- Stops a toothed belt from sinking off a small pulley, whose axis stands upright in the elbow of a wafer arm.
- Datum: pulley axis; z = 0 at the lower face of the teeth, up positive.
- Pulley: 25 teeth, 11.56 mm radius over the tips and 10.4 mm at the groove bottoms. Below them a round spigot, 18 mm across, reaches to z -1.5. The teeth are milled first, with the cutter running out downward.
- Belt: 6 mm wide, 4 g; its back lies 1.2 mm outside the tips.
- A still flange, 24 mm across, lies below at z -2.5. The ends of its three M3 screws, 8.5 mm from the axis, stand out of it to z -2.
- The belt's tensioning roller comes as near as 13.7 mm to the axis.
- It turns with the pulley, up to 360° a stroke, and carries no more than the belt's weight and light edge rubbing.
- Clean air, 20 to 25 °C. Sixty are needed each year.

If this rim were part of the pulley, it would block the cutter that must run out below the teeth. It is therefore a separate ring, bonded on afterwards.

- **Laser-cut 5052 sheet, 1.5 mm thick, anodised.** A flat ring needs no other forming. The thickness equals the spigot's height, so the ring ends flush with it and stays 1 mm above the still flange and 0.5 mm above its screw ends.
- **Outside 26 mm.** The belt's back runs at 11.56 + 1.2 = 12.8 mm radius, and the ring reaches 13 mm. The belt rests on it over its full thickness, while 0.7 mm remains to the tensioning roller at its closest.
- **Hole 18.2 mm.** It leaves 0.1 mm all round the spigot for adhesive, and still centres the ring.
- **Bonding is enough.** The belt weighs 4 g, or 0.04 N. Between the hole and the groove bottoms the ring has π x (10.4² - 9.1²) = 80 mm² of flat face against the pulley. Screws would find no room there.

The model, in build123d:

```python
"""Sleeve flange. Here z = 0 is the ring's lower face, which lies at z -1.5 from the pulley's datum; up is positive in both."""

import math
from build123d import *

BELT_PITCH = 3
BELT_CORD = 0.38
SMALL_TEETH = 25
RIM_HIGH = 1.5
BELT_FLANGE_T = 1.5
BELT_FLANGE_PLAY = 0.2
SLEEVE_SPIGOT = 18
UP, DOWN = (Align.CENTER, Align.CENTER, Align.MIN), (Align.CENTER, Align.CENTER, Align.MAX)
CUT = Mode.SUBTRACT
CENTRE = [(0, 0)]


def on_z(z, spots=CENTRE, way=1):
    return [Location(Plane((x, y, z), x_dir=(1, 0, 0), z_dir=(0, 0, way))) for x, y in spots]


def holes(places, d, depth):
    with Locations(*places):
        Cylinder(d / 2, depth, align=DOWN, mode=CUT)


def tip_radius(teeth):
    return teeth * BELT_PITCH / (2 * math.pi) - BELT_CORD


def rim_diameter(teeth):
    return round(2 * (tip_radius(teeth) + RIM_HIGH))


teeth = SMALL_TEETH
spigot = SLEEVE_SPIGOT

with BuildPart() as part:
    Cylinder(rim_diameter(teeth) / 2, BELT_FLANGE_T, align=UP)
    holes(on_z(BELT_FLANGE_T), spigot + BELT_FLANGE_PLAY, BELT_FLANGE_T)

result = part.part
```
